Between a robot's ISO 9409-1-50-4-M6 tool face and an electric vacuum gripper, this part carries 200 N and a tilting moment of 40 Nm, and brings in the gripper's supply. From the tool face's centre, the robot offers a Ø63 pilot 3 mm high, M6 threads on Ø50 at 45° to the axes and a Ø6 pin hole on Ø50 at 0°; the gripper's lid has matching screw holes, through which long screws pass, and a Ø24 opening in the middle for wires. An M8 × 1 panel socket, 10 mm across its hexagon, must face sideways at 90°, with its leads running into that opening; make 200 a year, for dusty halls.

All the main faces are round, so the part is turned from 6061-T6 bar and then drilled.

A rim of 2.5 mm reaches over the robot's pilot, with a Ø63.1 bore. It is shorter than the 3 mm pilot, so the flat faces meet and take the tilt. At 40 Nm the outer pair of M6 screws carries 40 / 0.035 = 1.1 kN, which is little for them. A hole of Ø5.98 holds a pressed pin, so the adapter always goes on the robot the same way round. Nothing keys the gripper to the adapter: its lid fits the four screws in any of four positions, 90° apart, so a mark on the lid, in line with the socket, must show the right one.

The body is 16 mm thick, which leaves 2 mm of metal on each side of the socket's hexagon, 11.5 mm over its corners. Its thread lies at 90°, between two screws. The bore behind it breaks into the Ø24 centre hole, so the leads run inside. There is no flat under the hexagon, so the gap of up to 0.5 mm at its corners must be sealed against dust. The outside is Ø71, and black paint covers it.

The part in CadQuery (millimetres):

```python
"""Adapter."""

import cadquery as cq

CLEARANCE = 6.6  # M6
PILOT_PLAY = 0.1
TOOL_PCD = 50
TOOL_PILOT = 63
TOOL_PIN = 6
ADAPTER, ADAPTER_LENGTH, ADAPTER_BORE = 71, 16, 24
PILOT_DEPTH = 2.5
CHAMFER = 0.6


def adapter_body():
    """It mates with the ISO 9409-1-50-4-M6 face."""
    return (
        cq.Workplane("XY", origin=(0, 0, -PILOT_DEPTH))
        .circle(ADAPTER / 2)
        .extrude(ADAPTER_LENGTH + PILOT_DEPTH)
        .faces("<Z")
        .workplane()
        .cboreHole(ADAPTER_BORE, TOOL_PILOT + PILOT_PLAY, PILOT_DEPTH)
        # every outside corner, so not the one at the foot of the pilot recess
        .faces("|Z")
        .edges()
        .filter(lambda e: abs(e.Center().z) > 0.1 or e.radius() < TOOL_PILOT / 2)
        .chamfer(CHAMFER)
    )


def screw_holes():
    return (
        cq.Workplane("XY")
        .polarArray(TOOL_PCD / 2, 45, 360, 4)
        .circle(CLEARANCE / 2)
        .extrude(ADAPTER_LENGTH)
    )


def pin_hole(depth=10):
    """Reamed from the mating face, with a drill point at its end."""
    d = TOOL_PIN - 0.02
    return (
        cq.Workplane("XZ", origin=(TOOL_PCD / 2, 0, 0))
        .polyline([(0, 0), (d / 2, 0), (d / 2, depth), (0, depth + 0.3 * d)])
        .close()
        .revolve(360, (0, 0), (0, 1))
    )


def radial_hole(m=8, pitch=1, thread_depth=8, depth=26):
    """Threads are plain, at the major diameter."""
    face = cq.Workplane("XZ", origin=(0, ADAPTER / 2, ADAPTER_LENGTH / 2))
    core = face.circle((m - pitch) / 2).extrude(depth)
    return core.union(face.circle(m / 2).extrude(thread_depth))


result = adapter_body().cut(screw_holes()).cut(pin_hole()).cut(radial_hole())
```
